Case of a two-syringe dilutor. Origin on the bench, under the middle of the case's front: x right, y rearward, z up, mm.
- It slides over the finished works from the front and carries no wires.
- Works: floor underside z 8, on four feet 15 across at x ±51, y 31 and 158; rear wall 132 wide, outer face y 176, top z 260; front plate from y 6.
- Screws: M3 from below at x ±45, y 17; M4 from the sides at y 52, z 194, into flanges at x ±66.7.
- Through the front: valves 39 across at x ±30.5, z 222; plunger arms 7.5 wide at x ±30.5, sweeping z 25 to 101; 17 square keys at x 0, z 49, 72 and 95; lamps 12 x 4.5 at z 112 and 124.
- A 1 thick facing, 123 wide, z 19 to 243, lies flush in the front.
- One hand carries the 5.9 kg unit by its top rear. The rear wall leaves room for fingers, 82 wide, above z 245. A separate lip, 81.6 wide, 7 high and 5 thick, is cemented under the grip's roof at its rear edge; the fingers hook behind it.
- 1,000 a year for five years.

A carrying grip, a recessed front and many openings in one shell suit injection moulding, and 5,000 pieces pay for the tool. I use ABS with 3 mm walls and a 3.5 mm front, which keeps 2.5 behind the facing. The raised field, 126 wide, makes the top 4 mm thick.

The case is 142 wide and 178 deep and opens to the rear, so it slides on and the core leaves the same way. The underside's opening widens rearward by 3 degrees a side, which lets the mould halves meet on a slope.

The handle is a raised box, 88 wide and open to the rear, so it needs no side core. Carried by its rear, the unit tips front down, and the fingers could slide out of the open end: it must not be carried before the lip is cemented in. Moulded on, the lip would be an undercut. The handle's roof spans 82 mm. As a strip 23 wide and 3 thick with fixed ends, it sees 58 x 82 / 8 = 595 N mm, or 17 MPa; its front wall helps further.

Valve, key and lamp openings are 1.4 mm larger than what passes. The arm slots run from z 23 to 104. Screw holes across the draw are drilled later.

CAD program (FreeCAD, mm):

```python
"""Dilutor case."""

import math
import FreeCAD as App
import Part
from FreeCAD import Vector

DOWN = Vector(0, 0, -1)
CLEAR = {3: 3.4, 4: 4.5, 5: 5.5, 6: 6.6}
FOOT_H = 8
INSIDE_R, ROOT_R = 2, 1.5  # corners of the underside's opening; inside corners of case and handle, half their wall
SHUT_OFF, SILL_END = 3, 0.5  # the opening under the case widens rearward at this angle, between sills that end so wide
LIP_D = 22
CASE_W, CASE_D, CASE_LOW, CASE_TOP, CASE_WALL, CASE_DRAFT, CASE_EDGE = 142, 178, 3, 265, 3, 0.5, 3
HANDLE_W, HANDLE_FRONT, HANDLE_TOP, CROWN_W, CROWN_FRONT = 88, 152, 277, 126, 8
FASCIA_W, FASCIA_LOW, FASCIA_TOP, FASCIA_T = 123, 19, 243, 1
SYRINGE_X = (-30.5, 30.5)
VALVE_Z = 222
VALVE_BASE_D = 39
ARM_SLOT_W = 8.5
ARM_SLOT_Z = (23, 104)
KEY_Z, KEY_SIDE, KEY_R, STATUS_Z, STATUS_LENS, SIDE_SCREW_AT = (49, 72, 95), 17, 3.5, (112, 124), (12, 4.5), (52, 194)
PAN_LOW = FOOT_H
PAN_FRONT = 6
CASE_SCREWS = [(-45, 17), (45, 17)]


def patch(x0, x1, z0, z1, y, radius, square_low=False):
    """A rounded rectangle at that depth, by its edges; its lower corners may stay square."""
    def p(x, z):
        return Vector(x, y, z)

    def line(a, b):
        return Part.LineSegment(a, b).toShape()

    def arc(a, b, c):
        return Part.Arc(a, b, c).toShape()

    r, k = radius, radius * (1 - math.sqrt(0.5))
    low = 0 if square_low else r
    edges = [
        line(p(x1, z0 + low), p(x1, z1 - r)),
        arc(p(x1, z1 - r), p(x1 - k, z1 - k), p(x1 - r, z1)),
        line(p(x1 - r, z1), p(x0 + r, z1)),
        arc(p(x0 + r, z1), p(x0 + k, z1 - k), p(x0, z1 - r)),
        line(p(x0, z1 - r), p(x0, z0 + low)),
    ]
    if square_low:
        edges.append(line(p(x0, z0), p(x1, z0)))
    else:
        edges += [
            arc(p(x0, z0 + r), p(x0 + k, z0 + k), p(x0 + r, z0)),
            line(p(x0 + r, z0), p(x1 - r, z0)),
            arc(p(x1 - r, z0), p(x1 - k, z0 + k), p(x1, z0 + r)),
        ]
    return Part.Wire(edges)


def plate(x0, x1, z0, z1, y, radius):
    """A rounded block from that depth to the front."""
    return Part.Face(patch(x0, x1, z0, z1, y, radius)).extrude(Vector(0, -y, 0))


def drafted(x0, x1, z0, z1, depth, draft, radius=0, square_low=False):
    """A block from the rear of the case that narrows toward the front; the sizes are those at the rear."""
    d, front = depth * math.tan(math.radians(draft)), CASE_D - depth
    if not radius:
        return Part.makeWedge(x0 + d, front, z0 + d, z0, x0, x1 - d, CASE_D, z1 - d, z1, x1)
    return Part.makeLoft([
        patch(x0, x1, z0, z1, CASE_D, radius, square_low),
        patch(x0 + d, x1 - d, z0 + d, z1 - d, front, radius - d, square_low),
    ], True, True)


def bore(places, way, d, depth):
    """Blind holes from faces that look that way."""
    return [Part.makeCylinder(d / 2, depth, Vector(*p), way * -1) for p in places]


def underside(inner_width, depth, low):
    """The open bottom of the case, behind its lip. It is a wedge, so that the mould's core meets the cavity on a slope all round."""
    half, reach = inner_width / 2 - SILL_END, LIP_D / 2 + (depth - LIP_D) * math.tan(math.radians(SHUT_OFF))
    opening = drafted(-half, half, low - reach, low + reach, depth - LIP_D, SHUT_OFF)
    corners = [e for e in opening.Edges
               if abs(e.CenterOfMass.y - LIP_D) < 0.01 and abs(e.CenterOfMass.z - low) < 0.01]
    return opening.makeFillet(INSIDE_R, corners)


CASE_SLOPE = math.tan(math.radians(CASE_DRAFT))
CASE_FACE, CASE_SILL = CASE_WALL + 0.5, PAN_LOW - (CASE_D - PAN_FRONT) * CASE_SLOPE  # the front wall, and the top of lip and sills at the rear


def case_body():
    """The dilutor's case as a solid."""
    body = drafted(-CASE_W / 2, CASE_W / 2, CASE_LOW, CASE_TOP, CASE_D, CASE_DRAFT, CASE_EDGE + CASE_WALL, True)
    rim = [e for e in body.Edges if abs(e.CenterOfMass.y) < 0.01 and e.CenterOfMass.z > CASE_LOW + 5]
    return body.makeFillet(CASE_EDGE, rim)


def case_room(half, low, top, depth, draft, top_r=0):
    """A hollow that is open to the rear, with all its inside corners rounded; the two along its top may have a larger radius."""
    room = drafted(-half, half, low, top, depth, draft)
    front_y = CASE_D - depth

    def lengthwise():
        edges = [e for e in room.Edges if front_y + 1 < e.CenterOfMass.y < CASE_D - 1]
        return sorted(edges, key=lambda e: e.CenterOfMass.z)

    if top_r:
        room = room.makeFillet(top_r, lengthwise()[-2:])
    front = [e for e in room.Edges if abs(e.CenterOfMass.y - front_y) < 0.01]
    return room.makeFillet(ROOT_R, front + lengthwise()[:2 if top_r else 4])


def case_inside():
    return case_room(CASE_W / 2 - CASE_WALL, CASE_SILL, CASE_TOP - CASE_WALL, CASE_D - CASE_FACE, CASE_DRAFT, CASE_EDGE)


def case_underside():
    return underside(CASE_W - 2 * CASE_WALL, CASE_D, CASE_LOW)


def fascia_openings(play, depth):
    """Openings for valves, plunger arms, keys and lamps, from that depth to the front."""
    openings = []
    for x in SYRINGE_X:
        openings.append(Part.makeCylinder((VALVE_BASE_D + play) / 2, depth, Vector(x, depth, VALVE_Z), Vector(0, -1, 0)))
        openings.append(plate(x - ARM_SLOT_W / 2, x + ARM_SLOT_W / 2, *ARM_SLOT_Z, depth, 1.5))
    half = (KEY_SIDE + play) / 2
    for z in KEY_Z:
        openings.append(plate(-half, half, z - half, z + half, depth, KEY_R + play / 2))
    half_w, half_h = (STATUS_LENS[0] + play) / 2, (STATUS_LENS[1] + play) / 2
    for z in STATUS_Z:
        openings.append(plate(-half_w, half_w, z - half_h, z + half_h, depth, 2 + play / 2))
    return openings


def case_moulding():
    case = case_body()
    # raised field on the top
    crown = drafted(-CROWN_W / 2, CROWN_W / 2, CASE_TOP - 4, CASE_TOP + 1, CASE_D - CROWN_FRONT, CASE_DRAFT, 2)
    case = case.fuse(crown).removeSplitter()
    # handle, open to the rear
    handle = drafted(-HANDLE_W / 2, HANDLE_W / 2, CASE_TOP - 8, HANDLE_TOP, CASE_D - HANDLE_FRONT, 2, 4)
    case = case.fuse(handle).removeSplitter()
    case = case.makeFillet(2.5, [e for e in case.Edges
                                 if abs(e.CenterOfMass.y - HANDLE_FRONT) < 0.01 and e.CenterOfMass.z > CASE_TOP + 2])
    # foot of the handle on the raised field
    foot = [e for e in case.Edges
            if abs(e.CenterOfMass.x) < HANDLE_W / 2 + 1 and e.CenterOfMass.y > HANDLE_FRONT - 1
            and abs(e.CenterOfMass.z - CASE_TOP - 1) < 0.5]
    case = case.makeFillet(ROOT_R, foot)
    case = case.cut(case_room(HANDLE_W / 2 - CASE_WALL, CASE_TOP - 8, HANDLE_TOP - CASE_WALL, CASE_D - HANDLE_FRONT - CASE_WALL, 2))
    case = case.cut(case_inside())
    case = case.cut(case_underside())
    case = case.cut(plate(-FASCIA_W / 2 - 0.3, FASCIA_W / 2 + 0.3, FASCIA_LOW - 0.3, FASCIA_TOP + 0.3, FASCIA_T, 1.3))
    return case.cut(fascia_openings(1.4, CASE_FACE))


case = case_moulding()
holes = bore([(*p, CASE_LOW) for p in CASE_SCREWS], DOWN, CLEAR[3], 6)
for side in (-1, 1):
    holes += bore([(side * CASE_W / 2, *SIDE_SCREW_AT)], Vector(side, 0, 0), CLEAR[4], 6)

result = case.cut(holes).removeSplitter()
Part.show(result)
```
